- Moves a valve's yoke by air, both ways, through a rod below it.
- Cylinder: bore 50 mm; 115 mm between the end faces, stroke 84 mm. Air for the upstroke enters at the bore's wall just above the lower face.
- Rod: 20 mm, with an M12 × 1.25 end 16 mm long, the first 3 mm of it relieved.
- O-ring: 44 × 3 mm.
- Guide ring: split PTFE, 50 × 46 × 7.8 mm.
- Bumpers: polyurethane rings, 38 × 27 × 3 mm, one for each end.
- Load: 0.66 MPa, so 1.09 kN up, pulling on the rod, and 1.30 kN down.
- Clean dry air, up to 60 °C.
- Yearly: 1,000.

Length follows from the cylinder: 115 less 84 mm leaves 31 mm over the bumpers. The piston is 29 mm long, and each bumper stands 1 mm beyond its end.

A 26 mm hub, 2 mm high, centres each bumper. The bumper also holds the piston's face 3 mm off the cylinder's end, so air can get under it at rest.

The body is 49.6 mm in diameter, 0.2 mm clear of the bore all round; the guide ring touches instead of the metal. The O-ring's groove is 44.8 mm at its root, which squeezes the 3 mm cord by 13%, enough to seal without much drag.

A 20 mm pilot bore, 3 mm deep, centres the rod ahead of the M12 thread. Two 4 mm holes on top take a pin spanner for tightening. It is turned in 6061-T6, with pilot, thread, rim and grooves in one chucking so that they run true, then anodised.

CAD program (build123d, mm):

```python
"""Piston."""

from build123d import *

PITCH = {3: 0.5, 4: 0.7, 5: 0.8, 6: 1, 8: 1.25, 10: 1.5, 12: 1.25}
TAP_DEPTH = {3: 7, 5: 10, 6: 16, 8: 16, 10: 19, 12: 21}
PISTON_D, PISTON_L, HUB_D, HUB_H, PISTON_SEAT = 49.6, 29, 26, 2, 3
PIN_HOLES, PIN_HOLE = [(-9.5, 0), (9.5, 0)], (4, 5)  # for a pin spanner
BAND_GROOVE, PISTON_GROOVE = (46, 6, 8), (44.8, 18, 3.5)
ROD_D = 20
UP, DOWN = (Align.CENTER, Align.CENTER, Align.MIN), (Align.CENTER, Align.CENTER, Align.MAX)
FLIP = Rot(180, 0, 0)


def on(plane, level, points, side=1):
    """Places on a face parallel to plane, with z out of the metal: along the plane's normal, or against it."""
    return [plane.offset(level).location * Pos(u, v) * Rot(90 - 90 * side, 0, 0) for u, v in points]


def sink(places, d, depth):
    with Locations(*places):
        Cylinder(d / 2, depth, align=DOWN, mode=Mode.SUBTRACT)


def tap(places, size, depth=0):
    depth = depth or TAP_DEPTH[size]
    sink(places, size, depth)
    sink(places, size - PITCH[size], depth + 3 * PITCH[size])


def ring(outer, inner, height):
    with BuildPart(mode=Mode.PRIVATE) as part:
        Cylinder(outer / 2, height, align=UP)
        Hole(inner / 2)
    return part.part


def turn_grooves(*grooves):
    for d, z, width in grooves:
        add(Pos(0, 0, z) * ring(2 * d, d, width), mode=Mode.SUBTRACT)


with BuildPart() as piston:
    with Locations((0, 0, HUB_H)):
        Cylinder(PISTON_D / 2, PISTON_L - 2 * HUB_H, align=UP)
    chamfer(piston.edges().filter_by(GeomType.CIRCLE), 0.5)
    Cylinder(HUB_D / 2, PISTON_L, align=UP)
    turn_grooves(BAND_GROOVE, PISTON_GROOVE)
    tap([FLIP], 12)
    sink([FLIP], ROD_D, PISTON_SEAT)
    sink(on(Plane.XY, PISTON_L, PIN_HOLES), *PIN_HOLE)

result = piston.part
```
